Two of these blades make one rotor of a small folding drone, turning clockwise seen from above.

- Each swings freely on a shoulder screw that stands upright on the motor's flat top, 4.7 mm from the shaft. The shoulder is 3.2 mm in diameter and 4.2 long; the head is 4.2 in diameter and 1.2 high.
- Spin alone holds the blade out. For storage it swings back by hand.
- Thrust of a pair: 0.6 N at 7,300 rpm in hover, 2 N at 13,200 rpm. Top speed is 14,000 rpm.
- The motor gives 20 mN m at peak.
- The next shaft is 157.5 mm away; stay within 75 mm of your own.
- It meets grass and twigs, and owners replace it.
- Two of the drone's four rotors turn the other way, with mirrored blades on the same screws.
- All blades must weigh alike.
- 200,000 a year are needed.

At 14,000 rpm the blade's own pull matters more than its lift. With 1.1 g centred 31 mm from the shaft it is about 75 N. The narrowest section, beside the boss, has some 8 mm² and sees 9 MPa. Glass-filled nylon bears that with a wide margin, and moulding keeps the weights alike.

The tip lies 62.5 mm from the pivot, for a rotor of 134 mm: a large disc hovers on less power. The chord grows to about 18 mm at 23 mm out. The pitch falls from 20 degrees at 15 mm out to 7 at the tip, since the tip moves faster.

The section is cambered with a round nose, 1.9 mm thick at the root and 0.9 outside. Toward the tail it stays near 0.8 mm so that the mould fills, then a short bevel runs down to a 0.3 mm edge.

The boss is 6.4 mm wide with a 4 mm floor, which leaves 0.2 mm of play under the screw's head. The head sits in a well. A narrower foot of 5.2 mm touches the motor.

A plain blade is hard to tell from its mirrored twin, which fits the same screw. On the wrong motor it pushes down instead of up, and the drone tips over at take-off. So this one carries a letter A, 3 mm high and raised 0.15 mm, on the upper face 15 mm from the pivot. A mirrored A still reads A, so the twin's designer is asked for a B of the same size in its place; the owner's guide shows which motor takes which. Either letter weighs some 1 mg, and all blades still weigh alike.

CAD program (CadQuery, mm):

```python
"""Clockwise blade. The origin is on the pivot's axis at the motor's top, 4.7 mm from the shaft; x runs out along the blade, z up."""

import math
import cadquery as cq

DRAFT = math.tan(math.radians(0.8))
BOSS_D = 6.4
BOSS_H = 6.2
BOSS_FLOOR = 4
BOSS_FOOT = (5.2, 1.2)
BLADE_HEAD = (4.2, 1.2)
SHOULDER_D = 3.2
BLADE = ((2, -2.1, 4.3, 2.1, 3.1, 1.9), (5, -4.6, 5.3, 4.3, 2.6, 1.8), (9, -6.7, 6.4, 6.2, 1.9, 1.4), (15, -7.6, 6.9, 8.1, 1.1, 1.1), (23, -7.8, 6.6, 9.5, 1.1, 0.95),
         (34, -7.7, 5.8, 9.3, 1.8, 0.9), (46, -6.9, 5.3, 7.6, 2.8, 0.9), (55, -5.9, 5.2, 5.2, 3.7, 0.9), (62.5, -4.7, 5.4, 2.1, 4.6, 0.9))
BLADE_CAMBER = 0.04
BLADE_TAIL, BLADE_BEVEL, BLADE_EDGE = 0.8, 0.6, 0.3  # the section stays thick enough to fill, then a bevel runs down to the trailing edge
AEROFOIL = ((0, 0), (0.04, 0.62), (0.16, 0.95), (0.36, 0.99), (0.64, 0.66), (1, 0))  # share of the chord, share of the thickness
LETTER_AT, LETTER_RISE = 15, 0.15  # an A marks the clockwise hand; the mirrored twin needs a B, as a mirrored A reads the same
LETTER = ((-1.5, -1.3), (1.5, -0.35), (1.5, 0.35), (-1.5, 1.3), (-1.5, 0.75), (-0.8, 0.53), (-0.8, -0.53), (-1.5, -0.75))  # its top points to the tip
LETTER_EYE = ((-0.3, -0.37), (0.87, 0), (-0.3, 0.37))


def turned(*profile):
    """A profile (r, z) revolved about z."""
    return cq.Workplane("XZ").polyline(profile).close().revolve(360, (0, 0), (0, 1))


def camber(row, share, lift=0.0):
    """A point of the blade's section: share runs from the leading edge (0) to the trailing edge (1)."""
    s, y0, z0, y1, z1, _ = row
    return cq.Vector(s, y0 + (y1 - y0) * share, z0 + (z1 - z0) * share + 4 * share * (1 - share) * BLADE_CAMBER * (y1 - y0) + lift)


def aerofoil(row):
    """A round nose and a bevelled trailing edge."""
    tail = 1 - BLADE_BEVEL / (row[3] - row[1])
    halves = [(share * tail, (row[5] * full + BLADE_TAIL * share * (1 - full)) / 2) for share, full in AEROFOIL]
    upper, lower = ([camber(row, share, s * half) for share, half in halves] for s in (1, -1))
    steps = [math.sqrt(share) for share, _ in AEROFOIL]
    bevel = cq.Wire.makePolygon([upper[-1], camber(row, 1, BLADE_EDGE - BLADE_TAIL / 2), camber(row, 1, -BLADE_TAIL / 2), lower[-1]])
    return cq.Wire.assembleEdges([
        cq.Edge.makeSpline(upper, parameters=steps),
        *bevel.Edges(),
        cq.Edge.makeSpline(lower[::-1], parameters=[1 - t for t in steps[::-1]]),
    ])


def blade_well():
    r, top = BLADE_HEAD[0] / 2 + 0.2, BOSS_H + 1
    return turned((0, BOSS_FLOOR), (r, BOSS_FLOOR), (r + DRAFT * (top - BOSS_FLOOR), top), (0, top))


def letter(skin):
    """The raised letter: the blade's own upper face, lifted within the letter's outline."""
    outline = (
        cq.Workplane("XY", origin=(LETTER_AT, 0, 0))
        .polyline(LETTER).close()
        .polyline(LETTER_EYE).close()
        .extrude(10)
    )
    return outline.intersect(skin.translate((0, 0, LETTER_RISE)))


skin = cq.Workplane(obj=cq.Solid.makeLoft([aerofoil(row) for row in BLADE]))
r, foot, step = BOSS_D / 2, BOSS_FOOT[0] / 2, BOSS_FOOT[1]
boss = turned((0, 0), (foot, 0), (foot + 0.03, step), (r - 0.04, step), (r, 3.7), (r - 0.04, BOSS_H), (0, BOSS_H))
bore = cq.Workplane("XY", origin=(0, 0, -1)).circle((SHOULDER_D + 0.2) / 2).extrude(BOSS_H + 1)

result = skin.union(boss).cut(bore).cut(blade_well()).union(letter(skin))
```
